Half of the swinging gearbox that carries a floor robot's right wheel. Datum: motor axis and face; X rearward, Y down, z outboard. Line L slopes 13.2° down from X.

- Motor: can 24.4 × 31, inboard; boss 6.5 × 1.7 on its face; M3 threads 8.5 mm either side of L.
- Gears on L at 14.0, 30.8, 48.8, diameters 23.6, 27.7, 29.5. Two turn on 2 mm pins from z 1, hubs from z 3.8, 6.2. The third is on a 4 mm axle in a 6 × 5.6 bush ending at z 0.
- Lid: joins at z 9; has the outer pivot and the stop on which the robot rides; 2.2 mm screws at (39, ±18.8), (−6, 15.6) along and across L.
- Pivot bearing: 28.6 bore, wall z −22.7 to −20.8; takes inward thrust.
- Tyre: 62 mm, z −17.3 to −1.3, round the axle, on a drum that is open toward the gearbox as far as z −7.
- Spring: 2.9 N at Y −29, z 4.5. Stop: X 14–18, Y 22.8, z 2–7.
- 20 N at the tyre; greased; 60,000 a year.

Every interface lies along the motor axis, so one ABS moulding can hold them all and leave its mould without slides. 

The box is a belt shape round the motor and the largest gear, with 2 mm walls and a 1.8 mm floor. A 1 mm lip at the seam overlaps the lid and keeps the grease in.

A 28.4 mm sleeve surrounds the motor and is the inboard pivot itself, with 0.2 mm of play in its bearing.  Two ribs beside the sleeve stop 0.5 mm short of the bearing wall and take inward thrust. They stand 50° either side of L, because on L they would all but touch the tyre.

The axle's bush sits in a 10 mm boss, gripped over 2.6 mm. The lead-in narrows from 6.02 mm at z −2.9 to the grip's 5.95 mm, and from there to the boss's mouth the bore only widens. A lead-in chamfered by 0.3 mm would flare to 6.55 mm: a groove 0.27 mm deep, which would lock the mould's core pin in. Posts of 5 mm hold the pins and carry the gear hubs with 0.2 mm of play. A lug with a 2 mm eye takes the spring, and a block meets the stop.

The part in build123d (millimetres):

```python
"""Right gear case. The origin and axes are the brief's; only PIVOT_Y, PIVOT_Z, STOP_Y and STOP_Z are in the robot's axes, whose y runs along X here and whose z runs along Y."""

import functools
import math
from build123d import *

RIB = 1.6
DRAFT = 0.6
CORNER_R, ROOT_R = 1.0, 0.8  # inside corners between walls, and at the roots of thin walls and ribs
SIDES = (1, -1)  # either way from L
SMALL_PILOT = 1.8
TIGHT = 0.05
PIN_SEAT = 1.97
WHEEL_PINION = (0.5, 10, 0.35)
FIRST_WHEEL, FIRST_PINION = (0.5, 46, -0.35), (0.6, 11, 0.35)
SECOND_WHEEL, SECOND_PINION = (0.6, 45, -0.35), (0.6, 12, 0.35)
AXLE_WHEEL = (0.6, 48, -0.35)
BOX_FLOOR = 1.8
BOX_WALL = 2.0
PIN_Z = 1.0
END_PLAY = 0.2
SECOND_Z = (6.2, 9.2, 14.0)
FIRST_HUB_Z = 3.8
MOTOR_SCREW_R = 8.5
MOTOR_BOSS_D = 6.5
MOTOR_SCREW_SEAT = 2.2
PIVOT_Y = -5.0
PIVOT_Z = 43.0
ARM_ANGLE = 13.2
CASE_SEAM = 9.0
CASE_R = 17.7
CASE_NOSE_R = 15.0
CASE_SCREWS, CASE_BOSS_D = [(39.0, 18.8), (39.0, -18.8), (-6.0, 15.6)], 6.6  # along and across the arm
SLEEVE_D = 28.4
SLEEVE_LENGTH = 23.5
THRUST_R, THRUST_ANGLE, THRUST_LENGTH = 17.5, 50.0, 20.3
LUG_R, LUG_Z, STOP_Y, STOP_Z = 29.0, (3.0, 6.0), 11.0, 65.8
WHEEL_MOTOR_D = 24.4
AXLE_D = 4.0
BUSH = (6.0, 5.6)
EYE_D = 2.0
NOSE = (5.0, 2.4)
SUB = Mode.SUBTRACT


def polar(r, angle, about=(0.0, 0.0)):
    return (about[0] + r * math.cos(math.radians(angle)), about[1] + r * math.sin(math.radians(angle)))


def turned(point, angle):
    return polar(math.hypot(*point), math.degrees(math.atan2(point[1], point[0])) + angle)


def both_ways(*angles):
    return [s * a for a in angles for s in SIDES]


def lean(height, angle=DRAFT):
    return height * math.tan(math.radians(angle))


def discs(d, *places):
    with BuildSketch(mode=Mode.PRIVATE) as s:
        with Locations(*(places or [(0, 0)])):
            Circle(d / 2)
    return s.sketch


def oblong(size, at=(0, 0), r=0.0, grow=0.0, turn=0.0):
    with BuildSketch(mode=Mode.PRIVATE) as s:
        with Locations(at):
            if r:
                RectangleRounded(size[0] + 2 * grow, size[1] + 2 * grow, r, rotation=turn)
            else:
                Rectangle(size[0] + 2 * grow, size[1] + 2 * grow, rotation=turn)
    return s.sketch


def span(x0, x1, y0, y1, r=0.0):
    return oblong((abs(x1 - x0), abs(y1 - y0)), ((x0 + x1) / 2, (y0 + y1) / 2), r)


def outline(points, r=0.0, grow=0.0):
    with BuildSketch(mode=Mode.PRIVATE) as s:
        Polygon(*points, align=None)
        if grow:
            offset(amount=grow, kind=Kind.INTERSECTION)
        if r:
            fillet(s.vertices(), r)
    return s.sketch


def belt(circles, grow=0.0):
    """The outline of a belt round circles (centre, radius), which are listed anticlockwise."""
    rounds = [(c, r + grow) for c, r in circles]
    pairs = list(zip(rounds, rounds[1:] + rounds[:1]))
    ways = [math.degrees(math.atan2(b[1] - a[1], b[0] - a[0]) - math.acos((p - q) / math.dist(a, b))) for (a, p), (b, q) in pairs]
    with BuildSketch(mode=Mode.PRIVATE) as s:
        with BuildLine():
            for ((a, p), (b, q)), way, onward in zip(pairs, ways, ways[1:] + ways[:1]):
                Line(polar(p, way, a), polar(q, way, b))
                CenterArc(b, q, way, (onward - way) % 360)
        make_face()
    return s.sketch


def slot(a, b, width):
    return belt([(a, width / 2), (b, width / 2)])


def merged(*sketches):
    with BuildSketch(mode=Mode.PRIVATE) as s:
        for sketch in sketches:
            add(sketch)
    return s.sketch


def centres(a, b):
    return a[0] * (a[1] + b[1]) / 2


def prism(sketch, z0, z1, narrows=0.0):
    """The sketch, at its size at z0, drawn out to z1; it narrows on the way by that draft, or widens if it is negative."""
    solids = []
    for face in sketch.faces():
        solid = Solid.extrude(Pos(0, 0, z0) * face, (0, 0, z1 - z0))
        if narrows:
            sides = [f for f in solid.faces() if abs(f.normal_at().Z) < 0.01]
            solid = solid.draft(sides, Plane((0, 0, z0), z_dir=(0, 0, z1 - z0)), narrows)
        solids.append(solid)
    return solids


def standing(sketch, tip, root):
    """A boss, rib or pocket that has the sketch's size at its tip and widens to its root."""
    return prism(sketch, tip, root, -DRAFT)


def lathed(sketch, start=0.0, arc=360.0):
    """A section (r, z), revolved about Z."""
    return Solid.revolve(Rot(0, 0, start) * (Plane.XZ * sketch.face()), arc, Axis.Z)


def round_piece(points):
    return lathed(outline(points))


def seats(d, places, mouth, floor, taper=0.0):
    """Cored holes with a lead-in."""
    way = math.copysign(0.3, floor - mouth)
    hole = round_piece([(0, mouth), (d / 2 + 0.3, mouth), (d / 2, mouth + way), (d / 2 - taper, floor), (0, floor)])
    return [Pos(x, y) * hole for x, y in places]


def pilots(d, places, mouth, floor):
    """Drafted holes for thread-forming screws."""
    return seats(d, places, mouth, floor, lean(abs(floor - mouth)))


def at_height(edges, z):
    return [e for e in edges if all(abs((e @ k).Z - z) < 0.01 for k in (0, 0.5, 1))]


def blunted(solids, z, r=CORNER_R):
    """The solids, rounded along their end at height z: cut as a pocket, each leaves a fillet round its floor."""
    return [s.fillet(r, at_height(s.edges(), z)) for s in solids]


def inside_corners(part, z=None):
    """The edges at which two faces meet in a hollow; of these only those at height z, if it is given."""
    meeting = {}
    for face in part.faces():
        for edge in face.edges() if z is None else at_height(face.edges(), z):
            meeting.setdefault(edge, []).append(face.normal_at(edge @ 0.5))
    return ShapeList(e for e, normals in meeting.items() if normals[0].cross(normals[-1]).dot(e % 0.5) < -0.5)


def rooted(solids, z, deep, r=CORNER_R):
    """Walls, ribs or bosses, each with a fillet round its root on a floor at height z; they reach into that floor down to deep."""
    grown = []
    for solid in solids:
        box = solid.bounding_box()
        plate = prism(span(box.min.X - 3, box.max.X + 3, box.min.Y - 3, box.max.Y + 3), z, deep)[0]
        whole = solid.fuse(plate).solid()
        whole = whole.fillet(r, inside_corners(whole, z))
        bare = [f for f in whole.faces() if len(at_height(f.edges(), z)) == len(f.edges())]
        grown += whole.cut(*(Solid.extrude(f, (0, 0, deep - z)) for f in bare)).solids()
    return grown


WHEEL_STAGES = [(WHEEL_PINION, FIRST_WHEEL), (FIRST_PINION, SECOND_WHEEL), (SECOND_PINION, AXLE_WHEEL)]
WHEEL_AXES = [polar(sum(centres(*stage) for stage in WHEEL_STAGES[:k]), ARM_ANGLE) for k in range(4)]  # motor, first, second, axle
AXLE_AT = WHEEL_AXES[3]
CASE_BOSSES = [turned(at, ARM_ANGLE) for at in CASE_SCREWS]
WHEEL_MOTOR_SCREWS = [polar(MOTOR_SCREW_R, ARM_ANGLE + a) for a in (90, -90)]


def case_outline(grow=0.0):
    return belt([((0, 0), CASE_NOSE_R), (AXLE_AT, CASE_R)], grow)


def case_rim():
    return merged(case_outline(), discs(CASE_BOSS_D, *CASE_BOSSES))


@functools.cache
def make_right_gear_case():
    lug, heel, bush_end = (0, -LUG_R), (-3, -LUG_R), -BUSH[1]
    with BuildPart() as p:
        add(prism(case_rim(), LUG_Z[0], 0, DRAFT) + prism(case_rim(), LUG_Z[0], CASE_SEAM, DRAFT))
        add(prism(case_outline(-BOX_WALL / 2 - 0.05), CASE_SEAM, CASE_SEAM + 1, 2))
        # Spring lug and outer stop
        add(prism(merged(belt([(heel, 3), ((-6, 2 - CASE_NOSE_R), 6)]), slot(heel, lug, NOSE[0])) - discs(EYE_D, lug), *LUG_Z, DRAFT))
        add(prism(span(STOP_Y - PIVOT_Y - 2.5, STOP_Y - PIVOT_Y + 1.5, CASE_NOSE_R, STOP_Z - PIVOT_Z), *LUG_Z))
        add(blunted(prism(case_outline(-BOX_WALL), CASE_SEAM + 1, BOX_FLOOR, DRAFT), BOX_FLOOR), mode=SUB)
        # The sleeve round the motor, on which the arm swings, two ribs that take its inward thrust, and the axle's bearing
        sleeve = rooted(prism(discs(SLEEVE_D), -SLEEVE_LENGTH, 1, -DRAFT), 0, 1, ROOT_R)[0]
        add(sleeve & prism(case_outline(), LUG_Z[0], -SLEEVE_LENGTH, DRAFT)[0])
        add(standing(merged(*(oblong((4, RIB), polar(THRUST_R - 2, ARM_ANGLE + a), turn=ARM_ANGLE + a) for a in both_ways(THRUST_ANGLE))), -THRUST_LENGTH, 0))
        add(blunted(standing(discs(WHEEL_MOTOR_D + 0.3), 0, -SLEEVE_LENGTH), 0, ROOT_R), mode=SUB)
        add(rooted(standing(discs(BUSH[0] + 4, AXLE_AT), bush_end, 1), 0, 1))
        # The bush's bore only widens toward its mouth, so that the mould's core pin draws out
        grip, relief = (BUSH[0] - TIGHT) / 2, BUSH[0] / 2 + 0.01
        bore = round_piece([(0, 0), (grip, 0), (grip, -2.6), (relief, -2.9), (relief + lean(-2.9 - bush_end, 2), bush_end), (0, bush_end)])
        add([Pos(*AXLE_AT) * bore] + prism(discs(AXLE_D + 0.6, AXLE_AT), 0, BOX_FLOOR, 2), mode=SUB)
        add(prism(discs(6, *WHEEL_MOTOR_SCREWS), BOX_FLOOR, MOTOR_SCREW_SEAT))
        add(standing(discs(MOTOR_BOSS_D + 0.1) + discs(3.2, *WHEEL_MOTOR_SCREWS), 0, MOTOR_SCREW_SEAT), mode=SUB)
        add(standing(discs(5, WHEEL_AXES[1]), FIRST_HUB_Z - END_PLAY, BOX_FLOOR) + standing(discs(5, WHEEL_AXES[2]), SECOND_Z[0] - END_PLAY, BOX_FLOOR))
        add(seats(PIN_SEAT, [WHEEL_AXES[1]], FIRST_HUB_Z - END_PLAY, PIN_Z) + seats(PIN_SEAT, [WHEEL_AXES[2]], SECOND_Z[0] - END_PLAY, PIN_Z), mode=SUB)
        add(pilots(SMALL_PILOT, CASE_BOSSES, CASE_SEAM, 1.0), mode=SUB)
    return p.part


result = make_right_gear_case()
```
